Grinding dust must be kept out of an upright lift from the front while its slider runs up and down behind and around the cover. Measured forward from the ball screw's axis, the lift's two end plates have flat fronts at 42 mm, 84 mm wide, which fall back to 35 mm at 86 mm from the centre; each has M4 threads 26 mm to either side, and the two pairs are 349 mm apart in height. The slider's web passes at 34 mm, its side bars begin 87 mm from the centre, and tooling is mounted at 51 mm. Carriage and gearbox leave 365 mm of height. Someone may lean on it with 100 N. The yearly number is 120.

The cover can be held only at its ends, because the slider passes both long edges. A flat 3 mm strip 170 mm wide would give 3.3 mm under 100 N at mid-height. Its edges would leave 8 mm open to the slider.

Two shallow creases cure both. The middle 88 mm stands at 45 mm and the edges fall back to 39 mm, leaving 2 mm. This raises the section's stiffness from about 380 to 2,270 mm⁴, and the strip gives 0.6 mm. The slopes also follow the end plates.

Creases of about 8° are hard to fold evenly over this length, while a simple die repeats them. I therefore extrude the strip in 6063, trim it to 363 mm, drill it and anodise it.

The width leaves 2 mm to each of the slider's bars, and the length leaves 1 mm at each end. Four button heads stand at about 47 mm, behind the tooling's face. The end edges are brushed.

The model, in build123d:

```python
"""Lift cover."""

from build123d import *

CLEARANCE = {3: 3.4, 4: 4.5, 5: 5.5, 6: 6.6, 8: 9}  # ISO 273, medium
EDGE_BREAK = 0.3  # brushed onto the cut edges of pieces that are too long to tumble
LIFT_H = 365
COVER_W, COVER_FLAT, COVER_FRONT, COVER_EDGE, COVER_T, COVER_L = 170, 88, 45, 39, 3, 363
COVER_SCREW_X, COVER_SCREW_Z = (-26, 26), (8, LIFT_H - 8)
HIGH = (Align.CENTER, Align.CENTER, Align.MAX)
UP, DOWN, FRONT, BACK, RIGHT, LEFT = (0, 0, 0), (180, 0, 0), (-90, 0, 0), (90, 0, 0), (0, 90, 0), (0, -90, 0)


def on(way, level, points):
    """Places on the face that looks that way at that level; each point gives the other two coordinates."""
    axis = {RIGHT: 0, LEFT: 0, FRONT: 1, BACK: 1, UP: 2, DOWN: 2}[way]
    return [Location((*p[:axis], level, *p[axis:]), way) for p in points]


def drilled(places, diameter, depth):
    with Locations(*places):
        Cylinder(diameter / 2, depth, align=HIGH, mode=Mode.SUBTRACT)


def outline(points, plane=Plane.XY):
    """A closed sketch through (u, v) corners; (u, v, radius) rounds that corner."""
    with BuildSketch(plane) as sketch:
        with BuildLine():
            Polyline(*[p[:2] for p in points], close=True)
        make_face()
        for u, v, radius in (p for p in points if len(p) == 3):
            fillet(sketch.vertices().sort_by_distance((u, v, 0))[0], radius)
    return sketch.sketch


COVER_FACE = [(-COVER_W / 2, COVER_EDGE, 0.5), (-COVER_FLAT / 2, COVER_FRONT), (COVER_FLAT / 2, COVER_FRONT), (COVER_W / 2, COVER_EDGE, 0.5)]
COVER_SECTION = COVER_FACE + [(x, y - COVER_T, *rest) for x, y, *rest in COVER_FACE[::-1]]
COVER_HOLES = on(FRONT, COVER_FRONT, [(x, z - LIFT_H / 2) for x in COVER_SCREW_X for z in COVER_SCREW_Z])

with BuildPart() as cover:
    extrude(outline(COVER_SECTION), COVER_L / 2, both=True)
    chamfer(cover.faces().filter_by(Axis.Z).edges(), EDGE_BREAK)
    drilled(COVER_HOLES, CLEARANCE[4], COVER_T)

result = cover.part
```
